This visible plate of a swing-arm wall lamp covers the wall bracket and the wiring, and carries the arm's pivot bracket on its front. From the centre of its wall side (x across, y up, z out): the wall bracket is 67 x 92 x 3.42 mm with M4 threads at y = ±28; the pivot bracket takes two M4 screws from behind at x = ±12.5, its foot reaches 8.8 mm below centre, and a 4 mm bundle of leads passes at y = -4.5. A 9.525 mm cord tube comes up from below at x = 0, z = 9.5 and must be held against knocks. M4 clamp and earth screws seat at z = 9.5, at (7.5, -16), (25.5, -16), (24, 9) and (-20, -8). The arm loads the front with 12 N m, tipping downward. The room is 100 x 130 x 25 mm, indoors, and 2,000 are needed a year.

The plate must be a shallow box with a strong front and many bosses. Milled from solid brass it would start at 1.7 kg and end near 0.6, so it is hot-forged in CW617N and then machined. That sets 3 degrees of draft and 1.5 mm fillets at the roots.

The front is 88.9 x 114.3 mm and 4.5 thick. The tipping load pulls each pivot screw with about 12 N m / 8.8 mm / 2 = 680 N, which an M4 carries easily. Two posts stand on the wall bracket, so the face screws clamp solid metal. Four tapped bosses end at z = 9.5 for the clamps and earth.

The lower rim is thickened outward, so the cord tube is held over nearly 8 mm, and an M3 set screw locks it. The lead hole is 7.3 mm, to take a bushing. A border groove 0.8 deep decorates the face.

The part in FreeCAD (millimetres):

```python
"""Backplate."""

import math

import FreeCAD as App
import Part
from FreeCAD import Vector

PIPE_BORE = 7.3
M4 = 4
M4_CORE = 3.3
M4_CLEAR = 4.5
M3 = 3
PLATE_W, PLATE_H, PLATE_CORNER, PLATE_EDGE = 88.9, 114.3, 1, 0.4
BORDER_W, BORDER_H, BORDER_D, BORDER_DEPTH = 61.5, 86.5, 2.381, 0.8
SCREW_Y = 28
SCREW_HEAD = 8
PLATE_D, FLANGE_T = 20, 4.5
BODY_W, BODY_H, BODY_WALL, BODY_CORNER, DRAFT, FORGE_R = 78, 103, 5, 9, 3, 1.5
POST_D, BOSS_D, BOSS_Z, BOSS_TAP, BOSS_DRILL = 12, 10, 9.5, 7, 8.2  # posts for the face screws, and tapped bosses
CLAMP_AT, CLAMP_PITCH, LEADS_AT, EARTH_AT, LEAD_Y = (16.5, -16), 18, (24, 9), (-20, -8), -4.5  # cord clamp, lead clamp, earth screw and wire hole
BOSSES = [*[(CLAMP_AT[0] + side * CLAMP_PITCH / 2, CLAMP_AT[1]) for side in (1, -1)], LEADS_AT, EARTH_AT]
FIX_X = 12.5
FIX_SEAT_D = 9
FIX_SEAT = 1
CORD_Z = 9.5
CORD_BOSS_W = 20
CORD_BOSS_Y = -55.5
CORD_SEAT_Y = -54.5
CORD_SEAT_D = 13
GRUB_Y = -51
BRACKET_T = 3.42
BODY_D = PLATE_D - FLANGE_T
COVER_HOLE = 9.6
COVER_IN = 8.5


def outline(corners, z, grow=0):
    """A wire at height z through counter-clockwise corners (x, y, radius), moved outwards by grow.

    The radius is negative at an inward corner.
    """
    count = len(corners)
    points = [Vector(x, y, z) for x, y, _ in corners]
    arcs = []
    for i, point in enumerate(points):
        radius = corners[i][2]
        before = point - points[i - 1]
        after = points[(i + 1) % count] - point
        n1 = Vector(before.y, -before.x, 0).normalize()
        n2 = Vector(after.y, -after.x, 0).normalize()
        middle = (n1 + n2).normalize()
        centre = point - (n1 + n2) * (radius / (1 + n1.dot(n2)))
        arcs.append([centre + n * (radius + grow) for n in (n1, middle, n2)])
    edges = []
    for i, arc in enumerate(arcs):
        edges.append(Part.Arc(*arc).toShape())
        edges.append(Part.LineSegment(arc[2], arcs[(i + 1) % count][0]).toShape())
    return Part.Wire(edges)


def plate_body():
    """The forged rim and bosses behind the flange."""
    x, y = BODY_W / 2, BODY_H / 2
    nose = CORD_BOSS_W / 2 - BODY_WALL  # half widths of the cord boss, at its front and at the rim
    foot = nose - CORD_BOSS_Y - y
    slope = math.tan(math.radians(DRAFT))
    rim = [
        (x, y, BODY_CORNER), (-x, y, BODY_CORNER), (-x, -y, BODY_CORNER),
        (-foot, -y, -4), (-nose, CORD_BOSS_Y, 4),
        (nose, CORD_BOSS_Y, 4), (foot, -y, -4), (x, -y, BODY_CORNER),
    ]
    in_x, in_y, in_r = x - BODY_WALL, y - BODY_WALL, BODY_CORNER - BODY_WALL
    inside = [(in_x, in_y, in_r), (-in_x, in_y, in_r), (-in_x, -in_y, in_r), (in_x, -in_y, in_r)]
    cavity = Part.makeLoft([outline(inside, 0, BODY_D * slope), outline(inside, BODY_D)], True, True)
    wall = Part.makeLoft([outline(rim, 0, -BODY_D * slope), outline(rim, BODY_D)], True, True).cut(cavity)
    body = [wall]
    for d, top, places in ((POST_D, BRACKET_T, [(0, SCREW_Y), (0, -SCREW_Y)]), (BOSS_D, BOSS_Z, BOSSES)):
        high = BODY_D - top
        for px, py in places:
            body.append(Part.makeCone(d / 2 - high * slope, d / 2, high, Vector(px, py, top)))
    return body


def pins(d, z, length, places):
    """Upright cylinders of diameter d, from height z."""
    return [Part.makeCylinder(d / 2, length, Vector(x, y, z)) for x, y in places]


plate = Part.makeBox(PLATE_W, PLATE_H, FLANGE_T, Vector(-PLATE_W / 2, -PLATE_H / 2, BODY_D))
plate = plate.makeFillet(PLATE_CORNER, [e for e in plate.Edges if e.BoundBox.ZLength > FLANGE_T / 2])
plate = plate.makeChamfer(PLATE_EDGE, [e for e in plate.Edges if e.BoundBox.ZMin > PLATE_D - 0.01])
plate = plate.fuse(plate_body()).removeSplitter()

roots = []
for edge in plate.Edges:
    c = edge.CenterOfMass
    if abs(c.z - BODY_D) < 0.01 and abs(c.x) < BODY_W / 2 + 0.1 and abs(c.y) < -CORD_BOSS_Y + 0.1:
        roots.append(edge)
plate = plate.makeFillet(FORGE_R, roots)

# the half-round border groove
border_z = PLATE_D + BORDER_D / 2 - BORDER_DEPTH
plate = plate.cut([
    Part.makeCylinder(BORDER_D / 2, BORDER_H, Vector(x, -BORDER_H / 2, border_z), Vector(0, 1, 0))
    for x in (-BORDER_W / 2, BORDER_W / 2)
])
plate = plate.cut([
    Part.makeCylinder(BORDER_D / 2, BORDER_W, Vector(-BORDER_W / 2, y, border_z), Vector(1, 0, 0))
    for y in (-BORDER_H / 2, BORDER_H / 2)
])
plate = plate.cut([
    Part.makeSphere(BORDER_D / 2, Vector(x, y, border_z))
    for x in (-BORDER_W / 2, BORDER_W / 2)
    for y in (-BORDER_H / 2, BORDER_H / 2)
])

# wire hole, face screws and fixing holes
plate = plate.cut(pins(PIPE_BORE, 0, PLATE_D, [(0, LEAD_Y)]))
plate = plate.cut(pins(M4_CLEAR, 0, PLATE_D, [(0, -SCREW_Y), (0, SCREW_Y)]))
plate = plate.cut([
    Part.makeCone(0, SCREW_HEAD / 2, SCREW_HEAD / 2, Vector(0, y, PLATE_D - SCREW_HEAD / 2))
    for y in (-SCREW_Y, SCREW_Y)
])
plate = plate.cut(pins(M4_CLEAR, 0, PLATE_D, [(-FIX_X, 0), (FIX_X, 0)]))
plate = plate.cut(pins(FIX_SEAT_D, BODY_D, FIX_SEAT, [(-FIX_X, 0), (FIX_X, 0)]))

# tapped holes in the bosses, from the back
plate = plate.cut(pins(M4, BOSS_Z, BOSS_TAP, BOSSES))
plate = plate.cut(pins(M4_CORE, BOSS_Z, BOSS_DRILL, BOSSES))

# cord entry and its grub screw
cord = Vector(0, CORD_SEAT_Y, CORD_Z)
plate = plate.cut(Part.makeCylinder(CORD_SEAT_D / 2, 5, cord, Vector(0, -1, 0)))
plate = plate.cut(Part.makeCylinder(COVER_HOLE / 2, COVER_IN + 1.5, cord, Vector(0, 1, 0)))
plate = plate.cut(pins(M3, 0, CORD_Z, [(0, GRUB_Y)]))

result = plate.removeSplitter()
Part.show(result)
```
